A racing quadcopter in the 2.5-inch class (63.5 mm) needs its anticlockwise propeller, as seen from above.
- Thrust: about 1.6 N at 36,000 rpm with no more than 12 mN m; up to 50,000 rpm in dives.
- Seat: a flat motor face, 8 mm across. A 1.48 mm stud stands 4.0 mm above it for centring.
- Screws: two M2 x 7 with 3.8 mm heads, 5 mm apart across the stud. The motor's thread takes 2.4 mm.
- The frame under the blades comes up to about 2 mm below the seat, so the blades may not hang under it.
- It hits gates and grass, and should bend before it shatters.
- 40,000 a year, plus spares.

Gates and grass ask for a tough plastic, and twisted blades at this volume ask for a mould: polycarbonate, injection moulded.

The hub is 4.6 mm high, because a 7 mm screw less 2.4 mm of thread leaves that. It is 9.5 mm across, which carries both screw heads, with 2.2 mm holes and a 1.5 mm bore.

There are three blades with 48.3 mm of pitch, which at 36,000 rpm is 29 m/s. Near the hub true pitch would stand them too steeply, so the angle stops at 30 degrees. The outer blade is 1 mm thick, the least our moulder fills reliably. Inward it swells to an aerofoil, 2 mm thick at 6.8 mm from the axis, and meets the hub in a 0.8 mm radius, since the root carries the pull of the whole blade. At 50,000 rpm that is about 150 N on 16 mm², or 9 MPa. The worst place lies further out: 15 mm from the axis, the outer blade pulls with about 100 N along a line 1.1 mm below the middle of the section, and so bends it too. I estimate 50 MPa there if the blade doesn't flex, not far below polycarbonate's yield of about 60 MPa, still to be spin-tested.

The blades are cut level with the hub's underside, so they don't dip toward the frame.

The part in build123d (millimetres):

```python
"""Propeller CCW."""

import functools
from math import pi, radians, tan
from build123d import *

DRAFT = 1
BLADE_ANGLE = 46  # of the outward blade as parked on the craft, clockwise from straight out sideways
PROP_SCREW_ANGLE = 81  # of the line through the two screws on the craft, anticlockwise from the same; in this program they lie on the x axis
M2_CLEAR = 2.2
PROP_PCD = 5
PROP_D, PROP_PITCH, BLADES = 63.5, 1.9 * IN, 3
HUB_D, HUB_H, HUB_BORE = 9.5, 4.6, 1.5
HUB_HOLE = M2_CLEAR  # nominally 2; ISO 273 fine, so that an M2 passes at a moulding's tolerance
BLADE_STEEPEST, BLADE_CAMBER = 30, 0.05  # toward the hub the blade is flatter than its pitch
BLADE_TIP = [(27, -2.5), (PROP_D / 2 + 0.2, 0.2, 1.2), (30, 5.7, 3), (20, 9.2)]  # in plan, rounded more toward the leading edge
BLADE_T = 1
AEROFOIL = [(0, 0), (0.3, 0.65), (0.65, 1), (1, 0.3)]  # share of the chord from the trailing edge, share of the swell
ROOT_R = 0.8
BLADE = [(2.5, 2.8, -2.3, 2.1, 1.8), (6.8, 5.3, -3.6, 3, 1), (11.1, 6.9, -4.2, 3.6, 0.45), (15.4, 7.3, -3.7, 3.5, 0.2),
         (19.7, 7.2, -2.5, 2.9, 0.05), (24, 6.8, -1.3, 2.3, 0), (28.3, 6.2, -0.4, 1.8, 0), (32.6, 5.2, 0.3, 1.6, 0)]


def outline(corners):
    """A polygon; a third number rounds that corner."""
    points = [c[:2] for c in corners]
    area = sum(a[0] * b[1] - b[0] * a[1] for a, b in zip(points, points[1:] + points[:1]))
    with BuildSketch() as shape:
        Polygon(*(points if area > 0 else points[::-1]), align=None)
        for x, y, radius in (c for c in corners if len(c) == 3):
            fillet(shape.vertices().sort_by_distance((x, y, 0))[0], radius)
    return shape.sketch


def turned(profile):
    """An outline in radius and z, revolved."""
    with BuildPart() as body:
        with BuildSketch(Plane.XZ):
            add(outline(profile))
        revolve(axis=Axis.Z)
    return body.part


def peg(d, z0, z1, draft=DRAFT):
    """A boss or core pin, d across at z0, narrowing toward z1."""
    return turned([(0, z0), (d / 2, z0), (d / 2 - abs(z1 - z0) * tan(radians(draft)), z1), (0, z1)])


def edge_radii(row):
    """Of a blade section's trailing and leading edge."""
    return BLADE_T / 2, (BLADE_T + AEROFOIL[-1][1] * row[-1]) / 2


def camber_line(row):
    """A blade section's mean line in y and z, from the middle of its round trailing edge to that of its leading edge."""
    (out, lead, trail, height, _), (tail, nose) = row, edge_radii(row)
    slope, chord = min(PROP_PITCH / (2 * pi * out), tan(radians(BLADE_STEEPEST))), lead - trail - tail - nose
    return Edge.make_three_point_arc(*((trail + tail + s * chord, height + chord * ((s - 0.5) * slope + 4 * BLADE_CAMBER * s * (1 - s))) for s in (0, 0.5, 1)))


def blade():
    with BuildPart() as wing:
        for row in BLADE:
            line, (tail, nose) = camber_line(row), edge_radii(row)
            upper, lower = ([line @ s + (line % s).rotate(Axis.Z, side * 90) * (BLADE_T + share * row[-1]) / 2 for s, share in AEROFOIL] for side in (1, -1))
            with BuildSketch(Plane.YZ.offset(row[0])):
                with BuildLine():
                    Spline(*upper, tangents=(line % 0, line % 1))
                    ThreePointArc(upper[-1], line @ 1 + (line % 1) * nose, lower[-1])
                    Spline(*lower, tangents=(line % 0, line % 1))
                    ThreePointArc(lower[0], line @ 0 - (line % 0) * tail, upper[0])
                make_face()
        loft()
        with BuildSketch(Plane.XY.offset(-1)):
            add(outline([(0, -9), (24, -9), *BLADE_TIP, (0, 12)]))
        extrude(amount=10, mode=Mode.INTERSECT)
    return wing.part


PROP_HOLE_TURN = PROP_SCREW_ANGLE + BLADE_ANGLE  # from the first blade to the screws


@functools.cache
def make_propeller_ccw():
    with BuildPart() as propeller:
        add(peg(HUB_D + 0.04, -2, 2 * HUB_H, 0.6), rotation=(0, 0, 180 / BLADES - PROP_HOLE_TURN))
        with PolarLocations(0, BLADES, -PROP_HOLE_TURN):
            add(blade())
        fillet([edge for edge in propeller.faces().filter_by(GeomType.CONE)[0].edges() if edge.geom_type == GeomType.BSPLINE], ROOT_R)
        split(bisect_by=Plane.XY)
        add(turned([(0, HUB_H), (HUB_D / 2 + 0.7, HUB_H, 4), (HUB_D, HUB_H + 2.4), (HUB_D, 3 * HUB_H), (0, 3 * HUB_H)]), mode=Mode.SUBTRACT)  # the seat of the screw heads flows into the blades
        Cylinder(HUB_BORE / 2, 3 * HUB_H, mode=Mode.SUBTRACT)
        with PolarLocations(PROP_PCD / 2, 2):
            Cylinder(HUB_HOLE / 2, 3 * HUB_H, mode=Mode.SUBTRACT)
    return propeller.part


result = make_propeller_ccw()
```
